Liquid that falls through a slot in the top of a laboratory robot's housing must not land on the controller board below; 200 shields a year are needed. Measured from the housing's front and the floor inside, the slot lies 17 to 37 mm back, and the board starts 15 mm back, 38 to 138 mm left of the middle. Two uprights, 15 mm thick and centred 150 mm either side of the middle, offer straight edges that start 10 mm back and 25 mm up and rise rearward at 58.5° for 91 mm, with M3 threads 15 and 70 mm along them; motor cables pass 166 mm left of the middle, and the only load is the liquid.

The uprights' edges already slope, so a flat sheet laid on them sheds liquid without a single bend. I cut it by laser from 1.2 mm 5052, which does not rust when wetted and weighs under 90 g.

It is 315 mm wide, which brings it to the outer faces of both uprights and well past the board on either side. Along the slope it is 85 mm long. At 58.5° that covers from 10 to 54 mm behind the front, so the whole width of the slot is above it, and the lower edge drips about 5 mm ahead of the board.

Four 3.4 mm holes match the threads. The corners have a 2 mm radius. The parts of the slot outside the uprights stay uncovered; the board does not reach there.

CAD program (CadQuery, mm):

```python
"""Drip shield, drawn flat: x = 0 is the housing's middle, y runs up the slope from the lower edge, where the uprights' edges start, and z = 0 is the face that lies on them."""

import cadquery as cq

CLEAR = {2.5: 2.9, 3: 3.4, 4: 4.5, 5: 5.5, 6: 6.6}
SHEET = 1.2
UPRIGHT_X = (-150, 150)
UPRIGHT_T = 15
SHIELD_L, SHIELD_SCREWS = 85, (15, 70)  # along the uprights' slanted edges

# Lies under the slot, and sheds what falls in ahead of the controller board
shield = (
    cq.Workplane("XY")
    .box(2 * UPRIGHT_X[1] + UPRIGHT_T, SHIELD_L, SHEET, centered=(True, False, False))
    .edges("|Z")
    .fillet(2)
    .cut(
        cq.Workplane("XY")
        .pushPoints([(x, y) for x in UPRIGHT_X for y in SHIELD_SCREWS])
        .circle(CLEAR[3] / 2)
        .extrude(SHEET)
    )
)

result = shield
```
